Please design the lid over the electronics of a small training quadcopter. Sun and the odd shower reach it.

Datum: the aircraft's middle, top of the arm plate, nose toward -y, in mm. It lies on the propeller guard at z 41. The guard's four rings have their centres at (±86, ±88), a bore radius of 68.5 and an outer radius of 70.9; propellers must still lift out through them. M3 fixings are at z 33: screws from above at (34, -30) and (-34, 30), one from below at (0, -79).

Underneath is a 54 mm square autopilot, top at z 20, with plugs and a USB socket at its edges that fingers must reach from the sides. On top goes a satellite board with its underside at z 50.5 and M2 screws from below at (±16, ±22). Its housing, 45.5 x 57, has its rim at z 44. The board's lead starts at a socket under the board at (8, -3), which opens toward the nose, and, with a plug 9 mm wide, passes down through the lid. We build 400 a year.

Sun decides the material: ASA, moulded, and parted at the underside of the top. The top is 2.5 mm thick and 90 mm wide, cut back 0.2 mm outside the ring bores so that propellers clear it.

Skirts beside the electronics reach down to z 8. Each has an arch 40 mm wide, through which a finger gets at the plugs. Curved walls close the neck and stand 1 mm off the front rings. The inside corners have a radius of 1 mm; more would gather plastic there and sink the top.

A wall 9 mm high surrounds the housing and would hold rain. The 13 x 12 mm hatch for the plug therefore has a coaming 4 mm high, and a 4 mm slot in the rear wall lets the water out. Four posts carry the satellite board. Three bosses of 9 mm reach down to the guard, and the two upper screw heads sit in wells 1.5 mm deep.

The model, in build123d:

```python
"""Cover. Here z counts from the floor; the brief's datum, the top of the arm plate, lies at DECK, z 53."""

import math
from build123d import *

ROTOR_X, ROTOR_Y = 86, 88
PLATE_Z, PLATE_T = 50, 3  # the arm plate's underside above the floor, and its thickness
DECK = PLATE_Z + PLATE_T
STANDOFF_H = 30
GUARD_Z, GUARD_H = DECK + STANDOFF_H, 11
GUARD_TOP = GUARD_Z + GUARD_H
CORNERS = [(-1, -1), (1, -1), (1, 1), (-1, 1)]  # front right, front left, rear left, rear right of the aircraft
DRAFT, PIN_DRAFT, ROOT_FILLET = 1, 0.6, 0.5
M2_CLEAR = 2.4
M3_CLEAR = 3.4
POST_X, POST_Y = 34, 30
SIDE_POSTS = [(sx * POST_X, sy * POST_Y) for sx, sy in CORNERS]
COVER_POSTS = SIDE_POSTS[1::2]
NOSE_SCREW = (0, -79)
BORE_R, RING_WALL = 68.5, 2.4
RING_R = BORE_R + RING_WALL
WEB_T = 3
GUARD_WEB = GUARD_Z + WEB_T
COVER_T, COVER_W, COVER_NOSE, COVER_TAIL = 2.5, 90, -136, 71
COVER_TOP, COVER_EDGE = GUARD_TOP + COVER_T, 1
COVER_ROOT = 1  # rounds the inside corners of skirts and neck walls; a larger radius would sink the top
SKIRT_L, SKIRT_Z = 58, DECK + 8
NECK_WALL_Y, NECK_WALL_Z, NECK_PLAY = (-72, -45), DECK + 1, 1
ARCH_W, ARCH_TOP = 40, DECK + 28
PLINTH_W, PLINTH_L, PLINTH_H, WALL = 54, 62, 9, 2
BOSS_M3, BOSS_M2, HEAD_WELL = 9, 6.2, 1.5
NAV_Z = COVER_TOP + 7
NAV_HOLES = [(sx * 16, sy * 22) for sx, sy in CORNERS]
NAV_SOCKET = (8, -3)
HATCH_W, HATCH_L, HATCH = 13, 12, (NAV_SOCKET[0] - 1.5, -17)  # passes the six-way plug
COAMING_H, COAMING_T, DRAIN_W = 4, 1.5, 4  # rain that the plinth catches stays out of the hatch and leaves at the back
ROTORS = [(sx * ROTOR_X, sy * ROTOR_Y) for sx, sy in CORNERS]


def level(z):
    return Plane.XY.offset(z)


def outline(points, plane=Plane.XY):
    """A face from corners (u, v) or (u, v, radius)."""
    with BuildSketch() as sketch:
        with BuildLine():
            Polyline(*[p[:2] for p in points], close=True)
        make_face()
        for u, v, radius in (p for p in points if len(p) == 3):
            fillet(sketch.vertices().sort_by_distance((u, v, 0))[0], radius)
    face = sketch.face()
    return plane * (face if face.normal_at().Z > 0 else -face)


def edges_at(builder, z):
    return builder.edges().filter_by(Plane.XY).filter_by_position(Axis.Z, z - 0.01, z + 0.01)


def drafted(sketch, height, angle=DRAFT):
    """A sketch drawn up, or down if the height is negative, with draft on every side."""
    with BuildPart() as part:
        extrude(sketch, abs(height), dir=(0, 0, math.copysign(1, height)))
    neutral = level(sketch.faces()[0].center().Z)
    return [solid.draft([f for f in solid.faces() if abs(f.normal_at().Z) < 0.01], neutral, math.copysign(angle, height)) for solid in part.solids()]


def discs(centres, d, z=0):
    with BuildSketch() as sketch:
        with Locations(*centres):
            Circle(d / 2)
    return level(z) * sketch.sketch


with BuildSketch(level(GUARD_TOP)) as top:
    with Locations((0, (COVER_NOSE + COVER_TAIL) / 2)):
        Rectangle(COVER_W, COVER_TAIL - COVER_NOSE)
    with Locations(*ROTORS):
        Circle(BORE_R + 0.2, mode=Mode.SUBTRACT)
with BuildSketch(level(GUARD_TOP)) as skirts:
    with GridLocations(COVER_W - COVER_T, 0, 2, 1):
        Rectangle(COVER_T, SKIRT_L)
with BuildSketch(level(GUARD_TOP)) as neck:
    with Locations(*ROTORS[:2]):
        Circle(RING_R + NECK_PLAY + WALL)
        Circle(RING_R + NECK_PLAY, mode=Mode.SUBTRACT)
    with Locations((0, sum(NECK_WALL_Y) / 2)):
        Rectangle(COVER_W, NECK_WALL_Y[1] - NECK_WALL_Y[0], mode=Mode.INTERSECT)
with BuildSketch(level(COVER_TOP)) as plinth:
    RectangleRounded(PLINTH_W, PLINTH_L, 1)
    RectangleRounded(PLINTH_W - 2 * WALL, PLINTH_L - 2 * WALL, 0.5, mode=Mode.SUBTRACT)
    with Locations((0, PLINTH_L / 2)):
        Rectangle(DRAIN_W, 3 * WALL, mode=Mode.SUBTRACT)
with BuildSketch(level(COVER_TOP)) as coaming:
    with Locations(HATCH):
        RectangleRounded(HATCH_W + 2 * COAMING_T, HATCH_L + 2 * COAMING_T, 2 + COAMING_T)
with BuildSketch(level(COVER_TOP + COAMING_H)) as hatch:
    with Locations(HATCH):
        RectangleRounded(HATCH_W, HATCH_L, 2)
with BuildPart() as cover:
    add(drafted(top.sketch, COVER_T, 2 * DRAFT))
    fillet(edges_at(cover, COVER_TOP).filter_by(GeomType.LINE), COVER_EDGE)
    # Skirts beside the board bay, with arches through which a finger reaches the USB socket and the plugs
    add(drafted(skirts.sketch, SKIRT_Z - GUARD_TOP, PIN_DRAFT))
    fillet([e for e in edges_at(cover, GUARD_TOP).filter_by(Axis.Y) if abs(e.center().X) < (COVER_W - COVER_T) / 2], COVER_ROOT)
    half = ARCH_W / 2
    extrude(outline([(-half - 1, SKIRT_Z), (half + 1, SKIRT_Z), (half, ARCH_TOP, 4), (-half, ARCH_TOP, 4)], Plane.YZ), COVER_W, both=True, mode=Mode.SUBTRACT)
    # Curved walls close the neck behind the front rings
    add(drafted(neck.sketch, NECK_WALL_Z - GUARD_TOP, PIN_DRAFT))
    fillet([e for e in edges_at(cover, GUARD_TOP).filter_by(GeomType.CIRCLE) if e.radius > RING_R + NECK_PLAY + WALL / 2], COVER_ROOT)
    fillet([e for e in edges_at(cover, GUARD_TOP).filter_by(GeomType.CIRCLE) if abs(e.radius - RING_R - NECK_PLAY) < 0.01], ROOT_FILLET)
    # Plinth round the aerial housing, the coaming of the hatch, and the posts of the satellite board
    add(drafted(plinth.sketch, PLINTH_H))
    add(drafted(coaming.sketch, COAMING_H))
    add(drafted(discs(NAV_HOLES, BOSS_M2 - 0.6, COVER_TOP), NAV_Z - COVER_TOP))
    # The coaming blends into the post beside it
    on_post = lambda e: e.geom_type != GeomType.LINE and all(abs(math.dist(tuple(e @ t)[:2], NAV_HOLES[1]) - (BOSS_M2 - 0.6) / 2) < 0.1 for t in (0, 0.5, 1))
    fillet([e for e in cover.edges().filter_by_position(Axis.Z, COVER_TOP + 1, COVER_TOP + COAMING_H + 1) if on_post(e)], COAMING_T / 2)
    fillet([e for e in edges_at(cover, COVER_TOP) if abs(e.center().X) < PLINTH_W / 2 + 1 and abs(e.center().Y) < PLINTH_L / 2 + 1], ROOT_FILLET)
    add(drafted(discs(NAV_HOLES, M2_CLEAR + 0.2, NAV_Z), GUARD_TOP - NAV_Z, PIN_DRAFT), mode=Mode.SUBTRACT)
    add(drafted(hatch.sketch, -COVER_T - COAMING_H, PIN_DRAFT), mode=Mode.SUBTRACT)
    # Bosses that stand on the guard's lugs and nose web
    add(drafted(discs([*COVER_POSTS, NOSE_SCREW], BOSS_M3, GUARD_TOP), GUARD_WEB - GUARD_TOP))
    fillet([e for e in edges_at(cover, GUARD_TOP).filter_by(GeomType.CIRCLE) if abs(e.radius - BOSS_M3 / 2) < 0.01], ROOT_FILLET)
    add(drafted(discs(COVER_POSTS, M3_CLEAR + 0.2, GUARD_WEB), COVER_TOP - GUARD_WEB, PIN_DRAFT), mode=Mode.SUBTRACT)
    extrude(discs(COVER_POSTS, 6.4, COVER_TOP), -HEAD_WELL, mode=Mode.SUBTRACT)
    add(drafted(discs([NOSE_SCREW], 4, GUARD_WEB), GUARD_TOP - GUARD_WEB, PIN_DRAFT), mode=Mode.SUBTRACT)

result = cover.part
```
